The bowl of a vacuum pump's exhaust filter catches oil and shows its level. It hangs under a head beside the pump.

From the joint face, on the bowl's axis, in mm:
- Head: flat, 80 square. Seen with the pump on the right, its front edge has a scallop 3.5 deep, from 10.5 to 34.5 right of the axis. O-ring 70 x 2.5 in the head's groove, 71 to 77.6 across. Four M5 x 20 screws from below on a 65 square, each with 1.5 of washers, need 8 of thread in the head.
- Inside hangs a filter element 62 across. Its lowest point, a screw head, is 62 down. Clean gas rises round it.
- Pump side: 44 from the axis. Free depth: 150.
- Drain: bought G1/4 plug, thread 12 long, flange 18, flat ring 13 x 19 x 1.5, facing away from the pump.

It must hold 150 ml below the element, drain nearly dry, and stand 0.8 bar and oil with solvent traces at 80 °C. Yearly need: 5,000.

The oil must be seen, and warm oil with solvent can crack polycarbonate, so I mould the bowl in clear PMP.

The mouth is 70.1 mm inside, which leaves a gas gap round the element. The wall is 3.2 mm there and thickens to about 3.7 mm at the floor through the draft. With the joint 126 mm above the underside, about 200 ml fit below the lowest screw head.

The flange is 8 mm thick, with 2 mm pads under its corners. Screw and washers then leave 8.5 mm of thread in the head. Pockets core out the corners between seal land and screw bosses, to keep the wall even.

The drain's axis is only 7 mm above the underside, and its 24 mm boss hangs 5 mm below it. The hole therefore cuts into the floor and oil runs down into it. A hood inside the bowl makes room for 12 mm of thread, of which the plug on its ring uses 10.8 mm. A side slide forms the boss's sunken face, and the hole is drilled and tapped afterwards.

CAD program (build123d, mm):

```python
"""Bowl: origin under the middle of its floor, Z up to the joint face at 126, the pump on the +X side."""

from math import radians, tan
from build123d import *

PIPE_D = 13.16
PIPE_DRILL = 11.8
M5_CLEAR = 5.5
SQUARE, CORNER, SIDE_DRAFT, EDGE_R = 80, 5, 1, 1
SCALLOP_DEEP = 3.5
SCREW_PITCH = 65  # plain screws, tightened to 0.5 N m, at which their disc springs lie flat
CORE_DRAFT = 1.5
CORE_R = 1.5
ROOT_R = 0.6
POCKET_OUT = 76
SCREW_BOSS_D = 9
BOWL_H, BOWL_FOOT_D, BOWL_TOP_D, BOWL_WALL, FLOOR = 126, 73, 76.5, 3.2, 4.5
FLANGE_T, PAD_T, PAD_W, PAD_CORNER, PAD_GAP = 8, 2, 75.5, 3, 30
FLANGE_LAND_D, FLANGE_POCKET, FLANGE_RIB = 78, 6.5, 2
CORING_AT, CORING_D, CORING_H = (13.5, -37.4), 2.4, 5
DIMPLE_D = 17
DIMPLE_H = 0.5
DRAIN_Z, DRAIN_X, DRAIN_BOSS_D, DRAIN_HOOD_D, DRAIN_L = 7, -34.4, 24, 19.5, 12
DRAIN_TAP_L, DRAIN_DRILL_L, SUMP_L = 15, 17, 21
SCREWS = [(x * SCREW_PITCH / 2, y * SCREW_PITCH / 2) for x, y in ((-1, -1), (1, -1), (1, 1), (-1, 1))]
DRAIN_FACE = Plane((DRAIN_X, 0, DRAIN_Z), x_dir=(0, 1, 0), z_dir=(1, 0, 0))
UP = (Align.CENTER, Align.CENTER, Align.MIN)
DOWN = (Align.CENTER, Align.CENTER, Align.MAX)


def lean(height, angle=CORE_DRAFT):
    return height * tan(radians(angle))


def cut_square(width, corner):
    with BuildSketch() as square:
        Rectangle(width, width)
        chamfer(square.vertices(), corner)
        fillet(square.vertices(), EDGE_R)
    return square.sketch


def corner_pockets(inner, rib, radius, land):
    """Eight pockets between the seal ring and the screw bosses; one ends a land short of the scallop"""
    with BuildSketch() as pockets:
        Rectangle(POCKET_OUT, SCREW_PITCH - 6)
        Rectangle(SCREW_PITCH - 6, POCKET_OUT)
        Circle(inner / 2, mode=Mode.SUBTRACT)
        with Locations(*SCREWS):
            Circle(SCREW_BOSS_D / 2, mode=Mode.SUBTRACT)
        for turn in (45, -45):
            Rectangle(2 * SQUARE, rib, rotation=turn, mode=Mode.SUBTRACT)
        with Locations((0, SCALLOP_DEEP + land - SQUARE / 2)):
            Rectangle(SQUARE, SQUARE, align=(Align.MIN, Align.MAX), mode=Mode.SUBTRACT)
        offset(amount=-radius, kind=Kind.INTERSECTION)
        offset(amount=radius)
    return pockets.sketch


def arch(plane, width, height, angle, radius):
    """A drafted section with rounded shoulders, its crown on the plane's origin."""
    with BuildSketch(plane) as section:
        Trapezoid(width + 2 * lean(height, angle), height, 90 - angle, align=(Align.CENTER, Align.MAX))
        fillet(section.vertices().group_by(Axis.Y)[-1], radius)
    return section.sketch


def bowl_moulding():
    """The bowl without its drain hole."""
    mouth, top = BOWL_TOP_D / 2 - BOWL_WALL, Plane((0, 0, BOWL_H), z_dir=(0, 0, -1))
    with BuildPart() as room:
        with Locations((0, 0, FLOOR)):
            Cone(mouth - lean(BOWL_H, SIDE_DRAFT), mouth, BOWL_H - FLOOR, align=UP)
        fillet(room.edges().sort_by(Axis.Z)[0], CORE_R)
        with Locations((0, 0, FLOOR)):
            Cone(DIMPLE_D / 2, DIMPLE_D / 2 - DIMPLE_H, DIMPLE_H, align=UP, mode=Mode.SUBTRACT)
        # Pad behind the drain's seal face, and hood over its thread
        for d, length in ((DRAIN_BOSS_D + 2 * BOWL_WALL, BOWL_WALL), (DRAIN_HOOD_D, DRAIN_L)):
            with BuildPart(mode=Mode.SUBTRACT) as hood:
                extrude(arch(Plane.YZ.offset(DRAIN_X).shift_origin((DRAIN_X, 0, DRAIN_Z + d / 2)), d, d, SIDE_DRAFT, d / 2 - 0.5), length)
                draft(hood.faces().sort_by(Axis.X)[-1], Plane.XY.offset(DRAIN_Z), SIDE_DRAFT)
    with BuildPart() as bowl:
        Cone(BOWL_FOOT_D / 2, BOWL_TOP_D / 2, BOWL_H, align=UP)
        fillet(bowl.edges().sort_by(Axis.Z)[0], CORE_R)
        # Flange, and the pads under its corners
        with BuildSketch(top):
            add(cut_square(SQUARE, CORNER))
        extrude(amount=FLANGE_T, taper=SIDE_DRAFT)
        with BuildSketch(top):
            add(cut_square(PAD_W, PAD_CORNER))
            for turn in (0, 90):
                Rectangle(SQUARE, PAD_GAP, rotation=turn, mode=Mode.SUBTRACT)
        extrude(amount=FLANGE_T + PAD_T, taper=SIDE_DRAFT)
        with BuildSketch(top):
            add(corner_pockets(FLANGE_LAND_D, FLANGE_RIB, 0.8, 0.5))
            mirror(about=Plane.YZ, mode=Mode.REPLACE)
        extrude(amount=FLANGE_POCKET, taper=SIDE_DRAFT, mode=Mode.SUBTRACT)
        fillet(bowl.edges(Select.LAST).group_by(Axis.Z)[0], ROOT_R)
        # Under the scallop the flange is cored from below, so that nothing runs in
        with Locations((*CORING_AT, BOWL_H - FLANGE_T)):
            Cone(CORING_D / 2, CORING_D / 2 - lean(CORING_H), CORING_H, align=UP, mode=Mode.SUBTRACT)
        with Locations(*[(x, y, BOWL_H) for x, y in SCREWS]):
            Cone(M5_CLEAR / 2, M5_CLEAR / 2 + 0.1, FLANGE_T + PAD_T, align=DOWN, mode=Mode.SUBTRACT)
        # The drain boss hangs below the floor, so that the bowl runs dry; its face is sunk into the wall
        with BuildPart(DRAIN_FACE) as boss:
            Cylinder(DRAIN_BOSS_D / 2, BOWL_WALL, align=UP)
            with Locations((0, 0, BOWL_WALL)):
                Cone(DRAIN_BOSS_D / 2, DRAIN_HOOD_D / 2, SUMP_L - BOWL_WALL, align=UP)  # tapered for an even wall
            fillet(boss.edges().sort_by(Axis.X)[-1], 4)
        with Locations(DRAIN_FACE):
            Cone(DRAIN_BOSS_D / 2, DRAIN_BOSS_D / 2 - 0.5, BOWL_WALL, align=DOWN, mode=Mode.SUBTRACT)
        add(room.part, mode=Mode.SUBTRACT)
        # Dimple round the gate
        Cone(DIMPLE_D / 2, DIMPLE_D / 2 - DIMPLE_H, DIMPLE_H, align=UP, mode=Mode.SUBTRACT)
    return bowl.part


with BuildPart() as bowl:
    add(bowl_moulding())
    # Drain port, G1/4
    with Locations(DRAIN_FACE):
        Cylinder(PIPE_D / 2, DRAIN_TAP_L, align=UP, mode=Mode.SUBTRACT)
        Cylinder(PIPE_DRILL / 2, DRAIN_DRILL_L, align=UP, mode=Mode.SUBTRACT)

result = bowl.part
```
